Two of these blades make a folding drone propeller of 457 mm diameter and 152 mm pitch that turns anticlockwise seen from above. Each swings on a 6 mm post, 30 mm from the rotor's axis, between two plates 4.4 mm apart with a 0.2 mm friction washer, 12 mm across, on each side. When folded, the root's side rests on a rubber stop 8.5 mm from the blade's centre line, 8 mm out from the pivot. The pair must lift 22 N steadily and 41 N at full thrust, at no more than 6,300 rpm. Blades are matched for balance and must keep it in damp air and from -20 to 45 °C. The programme uses 1,800 of this hand a year.

Balance in damp air rules out a plastic that takes up water, so the blade is moulded in PPS with 40% glass. The mould parts along the twisted chord and fills from the root.

The root is flat, 4 mm thick and 17 mm wide, with a 6.2 mm bore. From there the twist grows to full pitch 58 mm from the pivot: about 15° there and 6° at the tip. The chord is widest at 76 mm, 42.5 mm, and the section has 4.5% camber. Thickness falls from 4 mm to 0.85 mm, which keeps mass away from the tip; the edges are nowhere under 0.8 mm, so that the mould fills.

The blade weighs about 21 g and pulls with about 950 N at 6,300 rpm. With 20.5 N of lift taken at 0.7 of the radius, the root sees about 70 MPa where it leaves the washers: 56 from bending and 14 from the pull. Fatigue there is to be tested.

The part in build123d (millimetres):

```python
"""Propeller blade CCW. x runs from the pivot to the tip; the leading edge is on +y."""

import math
from build123d import *

def sin(angle):
    return math.sin(math.radians(angle))


def cos(angle):
    return math.cos(math.radians(angle))


def polar(radius, angle):
    return radius * cos(angle), radius * sin(angle)


def heading(a, b):
    return math.degrees(math.atan2(b[1] - a[1], b[0] - a[0]))


PROP_D, PROP_PITCH, PIVOT_SPAN = 457, 152, 60
BLADE_CAMBER = 0.045  # of the chord: 22 N at 4500 rpm and 0.53 N m, 41 N at 6100 rpm and 1 N m
BLADE_ROOT_R = 8.5
BLADE_ROOT_T = 4
BLADE_NECK = 14
PIVOT_D = 6
BLADE_L = (PROP_D - PIVOT_SPAN) / 2
BLADE_ROWS = [  # station, leading edge, trailing edge, height of the leading edge, thickness, edge, share of full pitch
    (BLADE_NECK, BLADE_ROOT_R, -BLADE_ROOT_R, 0, BLADE_ROOT_T, BLADE_ROOT_T, 0),
    (22, 9.5, -10, 1, 4, 2.7, 0.3), (32, 12.5, -15, 2.8, 4, 1.3, 0.75), (44, 16, -21, 3.8, 3.7, 0.9, 0.95),
    (58, 18, -24, 4, 3.5, 0.8, 1), (76, 18.5, -24, 3.9, 3.1, 0.8, 1), (98, 17.5, -21.5, 3.7, 2.6, 0.8, 1),
    (122, 15.5, -18, 3.4, 2.1, 0.8, 1), (146, 13, -14.5, 3.1, 1.6, 0.8, 1), (166, 10.5, -11.5, 2.8, 1.3, 0.8, 1),
    (181, 8, -9, 2.5, 1, 0.8, 1), (192, 5, -6.5, 2.2, 0.9, 0.8, 1), (BLADE_L, 1, -3.5, 1.8, 0.85, 0.8, 1)]
HIGH = (Align.CENTER, Align.CENTER, Align.MAX)


def belt(*circles):
    """The face inside a band led anticlockwise round circles (x, y, r); a negative r is a hollow."""
    ways = [heading(a, b) - math.degrees(math.acos((a[2] - b[2]) / math.dist(a[:2], b[:2]))) for a, b in zip(circles, circles[1:] + circles[:1])]
    on = lambda circle, way: Vector(*circle[:2]) + Vector(*polar(circle[2], way))
    edges = []
    for i, circle in enumerate(circles):
        before, after, following = ways[i - 1], ways[i], circles[(i + 1) % len(circles)]
        sweep = (after - before) % 360 if circle[2] > 0 else -((before - after) % 360)
        if circle[2]:
            edges.append(Edge.make_three_point_arc(on(circle, before), on(circle, before + sweep / 2), on(circle, after)))
        edges.append(Edge.make_line(on(circle, after), on(following, after)))
    return Face(Wire(edges))


def level(z, down=False):
    """A plane across the piece whose holes run down from z, or up from it."""
    return Plane((0, 0, z), (1, 0, 0), (0, 0, -1 if down else 1))


def holes(plane, points, d, depth, mouth=0):
    with Locations(plane), Locations(*points):
        Cylinder(d / 2, depth, align=HIGH, mode=Mode.SUBTRACT)
        if mouth:
            Cone(d / 2, mouth / 2, (mouth - d) / 2, align=HIGH, mode=Mode.SUBTRACT)


def blade_point(row, along, face):
    """A point of a blade section: along runs from the leading edge (0) to the trailing edge (1); face is 1 above, -1 below, 0 on the camber line."""
    station, lead, trail, height, thick, edge, share = row
    slope = share * PROP_PITCH / (2 * math.pi * (station + PIVOT_SPAN / 2))
    camber = 4 * BLADE_CAMBER * share * (lead - trail) * along * (1 - along)
    belly = math.sin(math.pi * min(max(along, 0), 1) ** 0.65)
    return Vector(station, lead + (trail - lead) * along, height - slope * (lead - trail) * along + camber + face * (edge + (thick - edge) * belly) / 2)


sections = []
for row in BLADE_ROWS:
    above, below = ([blade_point(row, i / 6, face) for i in range(7)] for face in (1, -1))
    sections.append(Face(Wire([Edge.make_spline(above, parameters=list(range(7))), Edge.make_line(above[-1], below[-1]),
                               Edge.make_spline(below[::-1], parameters=list(range(7))), Edge.make_line(below[0], above[0])])))
with BuildPart() as blade:
    loft(sections)
    extrude(belt((0, 0, BLADE_ROOT_R), (BLADE_NECK, -BLADE_ROOT_R, 0), (BLADE_NECK, BLADE_ROOT_R, 0)), BLADE_ROOT_T / 2, both=True)
    holes(level(BLADE_ROOT_T), [(0, 0)], PIVOT_D + 0.2, 2 * BLADE_ROOT_T)

result = blade.part
```
